The thumb of a powered hand hangs below the palm with its own rotary drive. Design what holds the drive to the palm; one a year.

Datum: midway between two M3 threads in the palm's flat underside. They are 10 mm apart along x (forward); y points to the thumb's side, z up. The thumb's roll axis passes through (4, 39.8, -48.5) and points forward along (0.83, 0.44, -0.34). The drive's bearing flange, 30 mm across with a 0.5 mm chamfer on its front edge, seats against the rear of your part, 16 mm behind that point along the axis. Its 14 mm nose passes forward through your part. Three M3 screws hold it on a 24 mm circle, one of them toward (0.56, -0.65, 0.51). The actuator behind the flange is 29 mm in diameter.

A 20 N tug acts at the thumb's tip, 133 mm ahead of the point. The part is in full view on stage.

Palm and drive face are two planes at a compound angle. A milled block would do, but 3 mm sheet reaches both with two simple bends, of 90 and 38 degrees. I laser-cut stainless 304, bend it at 3 mm inside radius, and polish it, since it will be seen.

The face plate is 31 mm wide with a rounded end, just over the 30 mm flange. It has a 14.2 mm hole for the nose and three 3.4 mm screw holes. One of these ends 2.4 mm from the 90 degree bend, which would pull it oval, so I drill that one after bending. From it a strip runs back over the actuator. Its inner face lies 17.5 mm from the roll axis, which leaves 2.5 mm over the flange. The strip's outline is skewed to meet the palm's direction. It is narrowest beside the face plate, 13.8 mm, and widens to a tab of 22 mm with two screw holes.

The tug acts about 127 mm from the tab's bend: 2.5 N m on 22 x 3 mm is 77 MPa. Twist adds some 37 MPa of shear. The strip's narrowest place bears more: 3.1 N m of twist on 13.8 x 3 mm is 85 MPa of shear, and 0.98 N m of bending adds 47 MPa. Together that counts as 154 MPa, and 304 yields at about 205: it holds, but only by a factor of 1.3. So the inner corner there, where the strip leaves the face plate, has a 2 mm radius, which ends 0.9 mm short of the bend. Left sharp, it would narrow the strip to 13.4 mm, raise the stress to 160 MPa and add a notch where a crack could start.

The part in FreeCAD (millimetres):

```python
"""Thumb bracket. Polished sheet, bent twice: tab under the palm, strip, and face plate for the bush and the vane actuator. In the thumb's frame: the origin is the brief's point on the roll axis, x points forward along that axis, and z from the axis square to the strip."""

import math
import FreeCAD as App
import Part
from FreeCAD import Vector

CLEAR = {2: 2.2, 2.5: 2.7, 3: 3.4, 4: 4.5, 5: 5.5}
PALM_LOW = 3.5
THUMB_AT, THUMB_DROOP, THUMB_SPREAD = (-55, 47, -45), 38, 34
THUMB_BUSH_D = 14
STUD_TURN = 300
THUMB_SHEET, THUMB_BEND_R = 3, 3
THUMB_STRIP_FILLET = 2  # in the inner corner beside the face plate, where the strip is narrowest
THUMB_FACE_X, THUMB_STRIP_Z, THUMB_BRACKET_W = -13, 20.5, 31
THUMB_TAB_X, THUMB_TAB_L = (-15, 7), 14
THUMB_TAB_SCREWS, THUMB_TAB_ROW = (-9, 1), 9
THUMB_VANE_CIRCLE = 24
NX = Vector(-1, 0, 0)
NZ = Vector(0, 0, -1)


def sin(angle):
    return math.sin(math.radians(angle))


def cos(angle):
    return math.cos(math.radians(angle))


def polar(r, angle):
    return r * cos(angle), r * sin(angle)


def rod(at, way, d, long):
    return Part.makeCylinder(d / 2, long, at, way)


THUMB_KINK = (THUMB_AT[2] + THUMB_STRIP_Z * cos(THUMB_DROOP) - PALM_LOW) / sin(THUMB_DROOP)  # where the strip's face meets the palm's underside
THUMB_SETBACK = (THUMB_BEND_R + THUMB_SHEET) * math.tan(math.radians(THUMB_DROOP / 2))
THUMB_TAB_HOLES = [Vector(x, -THUMB_TAB_ROW, 0) for x in THUMB_TAB_SCREWS]
THUMB_VANE_SCREWS = [polar(THUMB_VANE_CIRCLE / 2, STUD_TURN - a) for a in (240, 120, 0)]  # y and z of the drive's screws; STUD_TURN is the last one's angle
THUMB_BRACKET_BORES = [rod(Vector(THUMB_FACE_X, y, z), NX, d, THUMB_SHEET) for (y, z), d in (((0, 0), THUMB_BUSH_D + 0.2), *[(at, CLEAR[3]) for at in THUMB_VANE_SCREWS])]


def thumb_strip():
    """The bracket's middle panel in the thumb's frame, from the face plate's bend to the tab's."""
    edge, back = THUMB_FACE_X - THUMB_SHEET - THUMB_BEND_R, App.Rotation(Vector(0, 0, 1), -THUMB_SPREAD)
    low = THUMB_STRIP_Z - THUMB_SHEET
    tab = [back.multVec(Vector(x, THUMB_KINK + THUMB_SETBACK + run, low)) for x, run in ((THUMB_TAB_X[0], 3), (THUMB_TAB_X[0], 0), (THUMB_TAB_X[1], 0), (THUMB_TAB_X[1], 3))]
    return [
        Vector(edge, THUMB_BRACKET_W / 2, low),
        Vector(edge - 10, THUMB_BRACKET_W / 2, low),
        *tab,
        Vector(edge - 3, -THUMB_BRACKET_W / 2, low),
        Vector(edge, -THUMB_BRACKET_W / 2, low),
    ]


def panel(points):
    return Part.Face(Part.makePolygon(points + points[:1]))


outer = THUMB_BEND_R + THUMB_SHEET
half = THUMB_BRACKET_W / 2

# Strip
outline = thumb_strip()
corner = outline[-2]
strip = panel(outline).extrude(Vector(0, 0, THUMB_SHEET))
inner_corner = [e for e in strip.Edges if all(math.hypot(v.X - corner.x, v.Y - corner.y) < 0.01 for v in e.Vertexes)]
strip = strip.makeFillet(THUMB_STRIP_FILLET, inner_corner)

# Bend between the strip and the face plate
bend_x, bend_z = THUMB_FACE_X - outer, THUMB_STRIP_Z - outer
bend = panel([
    Vector(bend_x, -half, bend_z + THUMB_BEND_R),
    Vector(bend_x, half, bend_z + THUMB_BEND_R),
    Vector(bend_x, half, THUMB_STRIP_Z),
    Vector(bend_x, -half, THUMB_STRIP_Z),
]).revolve(Vector(bend_x, 0, bend_z), Vector(0, 1, 0), 90)

# Face plate: a disc with a square top, which the disc's crown just passes
plate_x = THUMB_FACE_X - THUMB_SHEET
crown = math.sqrt(half**2 - bend_z**2)
right, left = Vector(plate_x, half, 0), Vector(plate_x, -half, 0)
top_right, top_left = Vector(plate_x, half, bend_z), Vector(plate_x, -half, bend_z)
crown_right, crown_left = Vector(plate_x, crown, bend_z), Vector(plate_x, -crown, bend_z)
plate = Part.Face(Part.Wire([
    Part.Arc(left, Vector(plate_x, 0, -half), right).toShape(),
    Part.LineSegment(right, top_right).toShape(),
    Part.LineSegment(top_right, crown_right).toShape(),
    Part.Arc(crown_right, Vector(plate_x, 0, half), crown_left).toShape(),
    Part.LineSegment(crown_left, top_left).toShape(),
    Part.LineSegment(top_left, left).toShape(),
])).extrude(Vector(THUMB_SHEET, 0, 0))

# Tab and its bend, drawn flat and then placed
tab = (
    App.Placement(Vector(0, 0, 0), App.Rotation(Vector(0, 0, 1), -THUMB_SPREAD))
    * App.Placement(Vector(0, THUMB_KINK, THUMB_STRIP_Z), App.Rotation(Vector(1, 0, 0), THUMB_DROOP))
    * App.Placement(Vector(0, -THUMB_SETBACK, 0), App.Rotation())
)  # top face, where the bend ends
tab_bend = panel([
    Vector(THUMB_TAB_X[0], 0, -THUMB_SHEET),
    Vector(THUMB_TAB_X[1], 0, -THUMB_SHEET),
    Vector(THUMB_TAB_X[1], 0, 0),
    Vector(THUMB_TAB_X[0], 0, 0),
]).revolve(Vector(0, 0, -outer), Vector(-1, 0, 0), THUMB_DROOP)
tab_sheet = Part.makeBox(THUMB_TAB_X[1] - THUMB_TAB_X[0], THUMB_TAB_L, THUMB_SHEET, Vector(THUMB_TAB_X[0], -THUMB_TAB_L, -THUMB_SHEET))
tab_sheet = tab_sheet.cut([rod(at, NZ, CLEAR[3], THUMB_SHEET) for at in THUMB_TAB_HOLES])
tab_sheet = tab_sheet.fuse(tab_bend).transformed(tab.toMatrix())

bracket = strip.fuse(bend).fuse(plate).fuse(tab_sheet).removeSplitter()
bracket = bracket.cut(THUMB_BRACKET_BORES)

result = bracket
Part.show(result)
```
